- A driven disc that holds one end of a 696 mm tank while it is welded.
- Datum: spindle axis and the disc's back. Angles start from one hub screw.
- Behind: a 200 mm hub with a 99.8 mm spigot, 12 mm long, and six M12 threads on a 160 mm circle.
- In front: an insulating seat ring, 698 mm outside and 668 mm inside, with eight M5 threads in its back on a 683 mm circle, the first at 22.5°. It must run true to the spigot.
- Four steel guide blocks, 31.75 mm wide and 19.05 mm thick, at 0°, 90°, 180° and 270°. Their inner faces are 350 mm from the axis.
- Three 31.85 mm sliding plungers at 170 mm radius, at 30°, 150° and 270°. Each has a cup behind, held by three M5 screws on a 57 mm circle.
- Three 22 mm current posts on the 160 mm circle, at 90°, 210° and 330°, must not touch the disc.
- Clamping thrust is up to 3 kN at 342 mm radius.
- 20 a year.

Thrust at the rim bends the disc over the hub's edge. Treating it as loose radial strips, 3,000 N × 242 mm / (2π × 100 mm) = 1,155 N mm per mm, which gives 27 MPa in 15.88 mm plate. Laser-cut S235 is enough, and the guide blocks can be welded to it.

The disc is 730 mm across, which leaves 16 mm outside the seat ring. Four notches in the rim, 0.3 mm wider than the blocks, locate these for welding.

Welding distorts the plate, so the ring's seat comes afterwards. A groove 1 mm deep is milled in one set-up with the 100 mm bore, and the ring runs true to the hub but for the play of two fits: 0.1 mm all round at the spigot and 0.1 mm in the groove, so at most 0.2 mm off centre. Six 6.6 mm holes screw the disc to the machine table for this.

Plunger holes are 32 mm, which leaves the plungers 0.15 mm of play. A laser cut in this plate is not that true, so these holes are cut small and bored to size in the same set-up as the groove. Post holes are 24 mm, for 1 mm of air all round. M12 screws are countersunk from the front and the ring's M5 screws from the back.

CAD program (build123d, mm):

```python
"""Head disc."""

import math
from build123d import *

X, Y, Z = Vector(1, 0, 0), Vector(0, 1, 0), Vector(0, 0, 1)
ORIGIN = (0, 0, 0)


def row(first, pitch, count):
    return [first + pitch * k for k in range(count)]


def bolt_circle(d, count, z, first=0):
    turns = [math.radians(first + 360 * k / count) for k in range(count)]
    return [(d / 2 * math.cos(a), d / 2 * math.sin(a), z) for a in turns]


CLEAR = {3: 3.4, 4: 4.5, 5: 5.5, 6: 6.6, 8: 9, 10: 11, 12: 13.5, 16: 17.5}  # ISO 273 medium
SUNK_HEAD = 2.24  # ISO 10642: head over thread diameter
CUT_PLAY = 0.3  # of a laser-cut hole on what goes through it
FACED = 1  # comes off a plate where it is milled after welding
TOOLING_D = 6.6  # holes by which a large plate is screwed to the machine's table
DISC_D, DISC_T = 730, 15.88
HUB_PILOT_D = 100
HUB_PCD = 160
RIM_BLOCK_W = 31.75
RIM_BLOCK_T = 19.05
RIM_BLOCK_R = 350
RIM_BLOCK_ANGLES = row(0, 90, 4)
SEAT_RING_D = 698
SEAT_RING_BORE = 668
SEAT_GROOVE = (SEAT_RING_BORE - 0.6, SEAT_RING_D + 0.2)  # milled after welding, in one set-up with the disc's bore
SEAT_SCREWS = bolt_circle((SEAT_RING_D + SEAT_RING_BORE) / 2, 8, 0, 22.5)
DISC_TOOLING = bolt_circle(250, 6, 0)
CONTACT_R = 170
CONTACT_ANGLES = row(30, 120, 3)
PLUNGER_D = 32
CUP_SCREWS = bolt_circle(57, 3, 0)
CURRENT_POST_D, CURRENT_POST_TURN = 22, 60
CURRENT_POSTS = bolt_circle(HUB_PCD, len(CONTACT_ANGLES), 0, CONTACT_ANGLES[0] + CURRENT_POST_TURN)


def facing(point, way, across=None):
    """A place whose z points along way."""
    return Plane(origin=point, z_dir=way, x_dir=across or (Y if abs(way.X) > 0.9 else X)).location


def moved(place, points):
    return [tuple((place * Pos(p)).position) for p in points]


def boss(points, way, d, length, mode=Mode.ADD):
    with Locations(*[facing(p, way) for p in points]):
        Cylinder(d / 2, length, align=(Align.CENTER, Align.CENTER, Align.MIN), mode=mode)


def drill(points, face, d, depth):
    """Holes into the face that looks along face."""
    boss(points, -face, d, depth, Mode.SUBTRACT)


def countersink(points, face, d, depth, recess=0):
    mouth = SUNK_HEAD * d / 2 + recess
    drill(points, face, CLEAR[d], depth)
    with Locations(*[facing(p, -face) for p in points]):
        Cone(mouth, d / 2, mouth - d / 2, align=(Align.CENTER, Align.CENTER, Align.MIN), mode=Mode.SUBTRACT)


CONTACTS = [Rot(0, 0, angle) * Pos(CONTACT_R, 0) for angle in CONTACT_ANGLES]


def make_fixture_disc():
    with BuildPart() as disc:
        with BuildSketch():
            Circle(DISC_D / 2)
            with PolarLocations(RIM_BLOCK_R, len(RIM_BLOCK_ANGLES)):
                Rectangle(RIM_BLOCK_T, RIM_BLOCK_W + CUT_PLAY, align=(Align.MIN, Align.CENTER), mode=Mode.SUBTRACT)
        extrude(amount=DISC_T)
        with BuildSketch(Plane.XY.offset(DISC_T)):
            Circle(SEAT_GROOVE[1] / 2)
            Circle(SEAT_GROOVE[0] / 2, mode=Mode.SUBTRACT)
        extrude(amount=-FACED, mode=Mode.SUBTRACT)
        drill([ORIGIN], -Z, HUB_PILOT_D, DISC_T)
        drill(DISC_TOOLING, -Z, TOOLING_D, DISC_T)
        countersink(SEAT_SCREWS, -Z, 5, DISC_T)
        countersink(bolt_circle(HUB_PCD, 6, DISC_T), Z, 12, DISC_T)
    return disc.part


with BuildPart() as disc:
    add(make_fixture_disc())
    drill([at.position for at in CONTACTS], -Z, PLUNGER_D, DISC_T)
    drill([p for at in CONTACTS for p in moved(at, CUP_SCREWS)], -Z, 5, DISC_T)
    drill(CURRENT_POSTS, -Z, CURRENT_POST_D + 2, DISC_T)

result = disc.part
```
